- Closes the battery and controller case behind a wearer's back, and carries its controls.
- Datum: centre of the case's rim; x and y in the rim's plane, z outward.
- Rim: 135.4 x 125.4 mm, corner radius 10.7. Four bosses, 8 mm across with M3 threads, at (±57, ±52), tops at z = 1.2.
- A foam gasket, 2 mm thick and 3.2 wide, lies along the rim and must stay squeezed all round.
- Push button, M7 thread, at (-40, 48); it stands 5 mm out, and a chair's back must not press it.
- Charging socket, M8, at (42, 48). Light pipe, 3 mm, at (0, 8). Buzzer behind (-29, -32), under a 16 mm membrane.
- Inside, side cables pass 8.6 mm below the rim at y = 8. Their grommets reach 3.7 mm in from the outline.
- Lithium cells inside; sweat and splashes outside.
- The lid's holes lie inside the gasket, and what fills or covers them seals them: bonded washers, 6.4 mm across, under the heads of the M3 lid screws, a sealed button and socket, glue round the light pipe, and the buzzer's waterproof membrane.
- 500 a year.

Between screws more than 100 mm apart, the gasket pushes the lid outward, so stiffness comes first. A 6 mm strip of 1.6 mm wall has a second moment of only 2 mm⁴. A rib 9 mm deep and 1.3 mm thick at its root has over 70. It runs all round, 4.2 mm inside the rim's outline. That clears gasket, grommets and bosses, and its tip stays 0.8 mm above the cables.

The lid is moulded in flame-retardant PC-ABS, because it encloses lithium cells. A 3 mm skirt reaches 1.8 mm below the rim with 0.5 mm of play and sheds drips before they reach the foam.

A collar round the button, 14 mm inside and 6 mm high, stands 1 mm above it and keeps a chair's back off. The buzzer gets seven 2 mm holes within the membrane's area. All holes run along the mould's opening, so the lid needs no slides.

The part in CadQuery (millimetres):

```python
"""Case lid."""

import math
import cadquery as cq

CLEAR = {2: 2.4, 2.5: 2.9, 3: 3.4, 4: 4.5, 5: 5.5, 6: 6.6}
DRAFT = 1.5


def circle_of(radius, count, first=0):
    return [(radius * math.cos(a), radius * math.sin(a)) for a in (math.radians(first + 360 * k / count) for k in range(count))]


def mirrored(*points):
    return [(s * x, y) for x, y in points for s in (1, -1)]


CASE = (134, 124)
CASE_R = 10
CASE_H = 41
CASE_WALL = 1.6
CASE_DRAFT = 1
LID_SCREWS = mirrored((57, 52), (57, -52))
GASKET_W = 3.2
LID_SKIRT = 3
LID_RIB_IN, LID_RIB_T, LID_RIB_H, LID_RIB_R, LID_RIB_DRAFT = 4.2, 1.3, 9, 0.5, 0.5  # a rib inside the gasket keeps the lid down on it between the screws
MODE_AT, JACK_AT, LAMP_AT, BUZZER_AT = (-40, 48), (42, 48), (0, 8), (-29, -32)
COLLAR = (14, 16.4, 6)  # keeps a chair's back off the mode button
SOUND_HOLES = [(BUZZER_AT[0] + x, BUZZER_AT[1] + y) for x, y in [(0, 0), *circle_of(4, 6)]]
LID_HOLES = [(MODE_AT, 7.2), (JACK_AT, 8.2), (LAMP_AT, 3), *((at, 2) for at in SOUND_HOLES)]


def level(z, down=False):
    return cq.Plane((0, 0, z), (1, 0, 0), (0, 0, -1 if down else 1))


def case_size(z, inset=0):
    """Length, width and corner radius at height z; the case opens toward its lid."""
    grown = z * math.tan(math.radians(CASE_DRAFT)) - inset
    return CASE[0] + 2 * grown, CASE[1] + 2 * grown, CASE_R + grown


def rounded(length, width, radius):
    return cq.Sketch().rect(length, width).vertices().fillet(radius)


def lid_body(inset):
    """In the lid's own frame: z = 0 is its inner face."""
    return (
        cq.Workplane(level(-LID_SKIRT))
        .placeSketch(rounded(*case_size(CASE_H, inset - CASE_WALL - 0.5)))
        .extrude(LID_SKIRT + CASE_WALL - inset, taper=DRAFT)
        .faces(">Z")
        .edges()
        .fillet(2.3 - inset)
    )


def lid_collar():
    bore, outside, height = COLLAR
    lean = height * math.tan(math.radians(DRAFT))
    return (
        cq.Workplane("XZ")
        .polyline([(outside / 2, 0), (outside / 2 - lean, height), (bore / 2, height), (bore / 2 - lean, 0)])
        .close()
        .revolve(360, (0, 0), (0, 1))
        .translate((*MODE_AT, CASE_WALL))
    )


def lid_rib():
    """The rib, and the flat of the lid that it stands on."""
    lean = LID_RIB_H * math.tan(math.radians(LID_RIB_DRAFT))
    inside = (
        cq.Workplane(level(-LID_RIB_H))
        .placeSketch(rounded(*case_size(CASE_H, LID_RIB_IN + LID_RIB_T - lean)))
        .extrude(LID_RIB_H, taper=LID_RIB_DRAFT)
    )
    flat = cq.Workplane(level(0)).placeSketch(rounded(*case_size(CASE_H, GASKET_W))).extrude(CASE_WALL)
    # the edges at the rib's root lie within this box, the flat's own edges do not
    length, width, _ = case_size(CASE_H, (GASKET_W + LID_RIB_IN) / 2)
    root = cq.selectors.BoxSelector((-length / 2, -width / 2, -0.1), (length / 2, width / 2, 0.1), boundingbox=True)
    return (
        cq.Workplane(level(0, down=True))
        .placeSketch(rounded(*case_size(CASE_H, LID_RIB_IN)))
        .extrude(LID_RIB_H, taper=LID_RIB_DRAFT)
        .cut(inside)
        .union(flat)
        .edges(root)
        .fillet(LID_RIB_R)
    )


part = lid_body(0).union(lid_collar()).cut(lid_body(CASE_WALL)).union(lid_rib())
for at, d in [*LID_HOLES, *((at, CLEAR[3]) for at in LID_SCREWS)]:
    part = part.cut(cq.Workplane("XY", origin=(*at, 0)).circle(d / 2).extrude(CASE_WALL))

result = part
```
